A teaching robot on four omni wheels needs a top plate that carries the user's load and accessories.
- Payload: 0.5 kg, fixed with M3 screws at many places.
- Datum: the plate's centre, X along one axle. Wheels, supports and uprights repeat every 90 degrees.
- Supports: M3 threaded posts at (92, -34.5), below the plate.
- Wheels: 60 mm across, from X 110 to 137.5, rising above the plate.
- Two uprights per wheel, 13 mm wide and 3 to 3.7 mm thick, centred on Y 20.5, pass through and are steadied by the plate. One extends inward from X 76.7, the other outward from X 95.5.
- A toggle switch with an M6 bush stands 107 mm from the centre, midway between two wheels.
- A lithium-ion battery pack, 70 x 37.5 mm, lies below the plate, centred on (-24.7, 24.7) with its long side at 45 degrees to the axles. Its top is 10 mm below the plate.
- Leads to the battery and the switch also run below the plate, under some long slots only 2 mm from it.
- The plate stays within the wheels' 275 mm span.
- Indoor use; 1,000 a year.

Users will screw things on in places I can't foresee, so I cover the plate with slots instead of single holes. They are 3.4 mm wide for M3, at 10.3 mm pitch, which leaves 6.9 mm of sheet between neighbours. There are 15 cross slots and ten long ones, set at 45 degrees to the axles.

Right above the battery the sheet is solid. An M3 x 16 screw through the bare plate reaches 13 mm below it, 3 mm more than the gap, and could pierce a cell there. So I leave out three cross slots on the battery's side, at 24.6, 34.9 and 45.2 mm from the centre. The plate fits in any of four quarter turns, but only one puts the solid part over the battery, so the assembly and the user's instructions must show which way round it goes. The user's instructions must also keep every screw from reaching more than 5 mm below the plate, which is room for a 4 mm lock nut, and have the leads moved out of its way first: a screw that cuts into the battery's leads can short it.

The plate is laser-cut from 3 mm black acrylic, where an extra slot costs only cutting time. It is 245 mm across. Cut-outs 85 mm wide let the wheels through and leave four lobes between them. Each lobe has a 6.5 mm hole on the 107 mm radius, and one of them takes the switch.

The uprights only need steadying here, so their openings are 13.4 mm long, with 0.4 mm of play. The inner one is 4.1 mm wide for the thickest upright, and the outer one is a notch open to the cut-out.

The model, in build123d:

```python
"""Upper deck."""

import math
from build123d import *

BOX_T = 18.8
FIX_X = -20.5
DECK_D = 245
DECK_T = 3
SHEET_OVER = 0.7  # cast acrylic may be so much thicker, ISO 7823-1
CUTOUT_X, CUTOUT_W, CUTOUT_CORNER, HORN = 98.5, 85, 5, 4
STANDOFF_X = 92
STANDOFF_Y = 34.5
SCREW_HOLE = 3.4
DECK_CENTRE_HOLE = 10
LOBE_R, LOBE_HOLE = 107, 6.5
GRID_TURN = -45  # the slots lie on the diagonal
SLOT_W, SLOT_PITCH, SLOT_CORNER = 3.4, 10.3, 0.5
CROSS_SLOTS, CROSS_FIRST, CROSS_L, CROSS_CUT = 9, 14.3, 65, 5.5
CROSS_TRIM = 0.5  # leaves a web of one thickness beside an upright's slot
CROSS_AT = [CROSS_FIRST + k * SLOT_PITCH for k in range(CROSS_SLOTS)]
OVER_BATTERY = (1, 2, 3)  # cross slots left out on the battery's side, where a long screw would pierce a cell
LONG_AT = [k * SLOT_PITCH for k in range(4, 9)]
LONG_LIMIT, LONG_LIMIT_AT_MOTOR = 83.5, 69  # the long slots end parallel to the cut-outs
PLATE_W = 13
PLATE_PLAY = 0.4
MOTOR_X = CUTOUT_X - DECK_T - BOX_T  # the inner upright's outer face


def deck_face(short_slots, left_out=(), first_long=0, room=0):
    """Outline, slots and holes. short_slots: by how much cross slots are cut short beside an upright. room: left free behind the inner uprights."""
    with BuildSketch() as face:
        Circle(DECK_D / 2)
        with PolarLocations(CUTOUT_X, 4):
            Rectangle(DECK_D / 4, CUTOUT_W, align=(Align.MIN, Align.CENTER), mode=Mode.SUBTRACT)
        fillet(face.vertices().filter_by(lambda v: math.hypot(v.X, v.Y) < DECK_D / 2 - 1), CUTOUT_CORNER)
        fillet(face.vertices().filter_by(lambda v: math.hypot(v.X, v.Y) > DECK_D / 2 - 1 and min(abs(v.X), abs(v.Y)) > 1), HORN)
        with PolarLocations(0, 4):
            with Locations((STANDOFF_X, STANDOFF_Y), (STANDOFF_X, -STANDOFF_Y)):
                Circle(SCREW_HOLE / 2, mode=Mode.SUBTRACT)
        Circle(DECK_CENTRE_HOLE / 2, mode=Mode.SUBTRACT)
        with PolarLocations(LOBE_R, 4, GRID_TURN):
            Circle(LOBE_HOLE / 2, mode=Mode.SUBTRACT)
        for k, u in enumerate(CROSS_AT):
            cut = short_slots.get(k, 0)
            if k not in left_out:
                with PolarLocations(0, 1 if k in OVER_BATTERY else 2, GRID_TURN):  # the battery is on the second side
                    with Locations((u, cut / 2)):
                        SlotOverall(CROSS_L - cut, SLOT_W, rotation=90, mode=Mode.SUBTRACT)
        with PolarLocations(0, 2, GRID_TURN):
            add(long_slots(first_long, room), mode=Mode.SUBTRACT)
    return face.sketch


def long_slots(first, room):
    """One group of five, from the given one on, with slanted ends; three of them stop short of an upright."""
    full, short = LONG_LIMIT * math.sqrt(2), (LONG_LIMIT_AT_MOTOR - room) * math.sqrt(2)
    ends = ((short, full), (full, full), (full, short), (full, short), (full, full))
    with BuildSketch() as slots:
        for v, (left, right) in zip(LONG_AT[first:], ends[first:]):
            low, high = v - SLOT_W / 2, v + SLOT_W / 2
            Polygon((low - left, low), (right - low, low), (right - high, high), (high - left, high), align=None)
        fillet(slots.vertices(), SLOT_CORNER)
    return slots.sketch


def plate_slots(room):
    """Middle and width of the slot for an inner upright and of the notch for an outer one. Thicker uprights grow away from each other."""
    inner = DECK_T + SHEET_OVER + room
    return ((MOTOR_X - inner / 2, -FIX_X), inner + PLATE_PLAY), ((CUTOUT_X, -FIX_X), 2 * DECK_T + PLATE_PLAY)


shared = deck_face({5: CROSS_TRIM, 6: CROSS_CUT})
with BuildPart() as deck:
    with BuildSketch():
        add(shared)
        for middle, wide in plate_slots(0):
            with PolarLocations(0, 4), Locations(middle):
                RectangleRounded(wide, PLATE_W + PLATE_PLAY, SLOT_CORNER, mode=Mode.SUBTRACT)
    extrude(amount=DECK_T)

result = deck.part
```
